- One sheet of the stator core in a six-pole, three-phase servo motor; the core is 80 mm long.
- Rotor inside it: 49 mm across, 3,000 rpm, 1.45 mWb a pole, magnets 52° wide.
- Winding: eighteen coil sides, evenly spaced, each 55 turns of 0.75 mm wire, drawn in by hand from the bore; insulation lines each side's space.
- Housing: aluminium, 88 mm seat, shrunk on over a coat of epoxy.
- A 5 mm pin comes in radially from the housing to 42.5 mm from the axis and sets the core's angle.
- Peak torque 21 N m.
- 960,000 sheets a year.

The flux alternates at 150 Hz, so I use 0.5 mm M400-50A. At this count a progressive die punches it, and the bonded pack is ground outside to 88.1 for a 0.1 mm shrink fit. The program draws the sheet as punched, 88.4 across, which leaves 0.15 mm a side to grind. Punched at 88.1 it would leave nothing, and all that the wheel took would come off the fit. The 50 mm bore leaves 0.5 mm of air round the rotor.

There is one slot for each coil side. Yoke and teeth share the flux: 0.725 mWb through 6 x 80 mm² gives 1.5 T in the yoke, and 1.45 mWb over the 2.6 teeth that face a magnet gives 1.6 T at 4.4 mm wide. The slots are pear-shaped, so the teeth keep that width and the wire gets the rest. Mouths of 2.2 mm pass the wire under tips 1.1 thick.

The pin's notch is 5.1 wide with its floor at radius 42.3, so the pin's tip stays 0.2 mm clear. It lies behind a tooth, where the yoke is deepest.

The part in CadQuery (millimetres):

```python
"""Stator lamination."""

from math import cos, radians, sin, tan
import cadquery as cq

SHEET_T = 0.5
STATOR_D, STATOR_BORE, SHRINK_FIT = 88, 50, 0.1  # the fit centres the stack; epoxy keeps it fast when the housing is hot
GRIND_STOCK = 0.3  # on the diameter, as punched; the bonded pack is ground to 88.1
PIN_D = 5
PIN_TIP_R = 42.5
NOTCH_W, NOTCH_FLOOR_R, NOTCH_R = PIN_D + 0.1, PIN_TIP_R - 0.2, 0.3  # behind a tooth, where the yoke is deepest
SLOTS, TOOTH_W, YOKE_T, SLOT_MOUTH, TIP_T = 18, 4.4, 6, 2.2, 1.1
SLOT_PITCH = 360 / SLOTS
SLOT_TOP = STATOR_BORE / 2 + TIP_T
SLOT_CENTRE = (STATOR_D / 2 - YOKE_T + TOOTH_W / 2) / (1 + sin(radians(SLOT_PITCH / 2)))  # of its round floor
SLOT_R = STATOR_D / 2 - YOKE_T - SLOT_CENTRE


def slope(length, angle):
    return length * tan(radians(angle))


def slot_corners():
    """One flank of the slot on +x: its top corner, and where it meets the round floor."""
    x = SLOT_CENTRE - SLOT_R * sin(radians(SLOT_PITCH / 2))
    y = SLOT_R * cos(radians(SLOT_PITCH / 2))
    return (SLOT_TOP, y - slope(x - SLOT_TOP, SLOT_PITCH / 2)), (x, y)


(x0, y0), (x1, y1) = slot_corners()
mouth_x = STATOR_BORE / 2 - TIP_T  # inside the bore

slot = (
    cq.Workplane("XY")
    .moveTo(x1, y1)
    .lineTo(x0, y0)
    .lineTo(x0, SLOT_MOUTH / 2)
    .lineTo(mouth_x, SLOT_MOUTH / 2)
    .lineTo(mouth_x, -SLOT_MOUTH / 2)
    .lineTo(x0, -SLOT_MOUTH / 2)
    .lineTo(x0, -y0)
    .lineTo(x1, -y1)
    .threePointArc((SLOT_CENTRE + SLOT_R, 0), (x1, y1))
    .close()
    .extrude(SHEET_T)
)

notch = (
    cq.Workplane("XY")
    .box(NOTCH_W, NOTCH_W, SHEET_T, centered=(False, True, False))
    .edges("|Z")
    .fillet(NOTCH_R)
    .translate((NOTCH_FLOOR_R, 0, 0))
    .rotate((0, 0, 0), (0, 0, 1), SLOT_PITCH / 2)
)

lamination = (
    cq.Workplane("XY")
    .circle((STATOR_D + SHRINK_FIT + GRIND_STOCK) / 2)
    .circle(STATOR_BORE / 2)
    .extrude(SHEET_T)
    .cut(notch)
)
for i in range(SLOTS):
    lamination = lamination.cut(slot.rotate((0, 0, 0), (0, 0, 1), i * SLOT_PITCH))

result = lamination
```
